- Clamps the tilt of a small rotary table by squeezing a slotted iron ear against the tilting head.
- Datum: outer face of the ear, 0, inwards positive.
- Washer on the ear: 3 mm thick, 8.4 mm bore, 21 mm across.
- Ear: 14.5 mm thick, slot 9 mm wide. Behind it the head has an M8 thread, 18 mm deep in a 22 mm hole.
- The screw sits 24 mm from the tilt axis. The clamp must hold 33 N m about that axis.
- Tightening: about 3 N m by a short lever for light cuts, 10 N m by a 16 mm spanner for full load.
- Lever: a 17 mm long, 7.9 mm rod with a 6 mm tenon, 7.5 mm long, pressed in square to the screw.
- At its lowest the screw's axis is 25.4 mm above the mill's table, which the lever must clear.
- 2,000 a year.

Two faces rub, so 33 N m needs 33 / (2 x 0.15 x 0.024) = 4.6 kN. How much force 10 N m gives depends on friction under the head. A small bearing face, 11.5 mm across, keeps that arm short: with the thread it comes to 1.57 mm, and 10 N m gives 6.4 kN. That is 195 MPa in the M8 core, before twist and bending, so the screw is C45.

The screw is sawn and turned from 15.9 mm hexagon bar, so the spanner flats come with the stock. A 32 mm shank passes washer and ear and leaves 14.5 mm of thread in the iron.

The lever's hole, 6 mm wide and 9 mm deep, enters one flat 12.5 mm above the bearing face. From the flat, the lever's tip swings at 7.9 + 17 = 24.9 mm, so it clears the mill's table by 0.5 mm. The head is 21.5 mm long with a domed end, and the screw is blackened. By lever alone it holds only about 14 N m.

The model, in CadQuery:

```python
"""Clamp screw.

z = 0 is its bearing face, on the washer, 3 mm outside the brief's datum; z points outwards, against the brief.
"""

import math

import cadquery as cq

LEAD_IN = 0.8
TENON_D = 6
TENON_HOLE = 9
HEX_AF = 15.875
HEX_L = 21.5
DOME_D = 18.5
DOME_H = 6
CLAMP_D = 8
CLAMP_L = 32
HEX_FACE_D, HEX_FACE_H = 11.5, 0.3  # a small bearing face leaves more of the torque for clamping
LEVER_AT = 12.5


def domed(d, z, rise, foot):
    """A rod from foot to z, with a spherical end."""
    r = d / 2
    ball = (r**2 + rise**2) / (2 * rise)
    on_arc = (r / 2, z - ball + math.sqrt(ball**2 - (r / 2) ** 2))
    return (
        cq.Workplane("XZ")
        .moveTo(0, foot)
        .lineTo(r, foot)
        .lineTo(r, z - rise)
        .threePointArc(on_arc, (0, z))
        .close()
        .revolve(360, (0, 0), (0, 1))
    )


head = (
    cq.Workplane("XY")
    .polygon(6, HEX_AF / math.cos(math.radians(30)))
    .extrude(HEX_L)
    .intersect(domed(DOME_D, HEX_L, DOME_H, HEX_FACE_H))
)

shank = (
    cq.Workplane("XY")
    .circle(CLAMP_D / 2)
    .extrude(-CLAMP_L)
    .faces("<Z")
    .chamfer(LEAD_IN)
)
bearing_face = cq.Workplane("XY").circle(HEX_FACE_D / 2).extrude(HEX_FACE_H)

# What a 118 degree drill takes away
lever_hole = (
    cq.Workplane("XY", origin=(0, HEX_AF / 2, LEVER_AT))
    .polyline([
        (0, 0),
        (TENON_D / 2, 0),
        (TENON_D / 2, -TENON_HOLE),
        (0, -TENON_HOLE - 0.3 * TENON_D),
    ])
    .close()
    .revolve(360, (0, 0), (0, 1))
)

result = head.union(bearing_face).union(shank).cut(lever_hole)
```
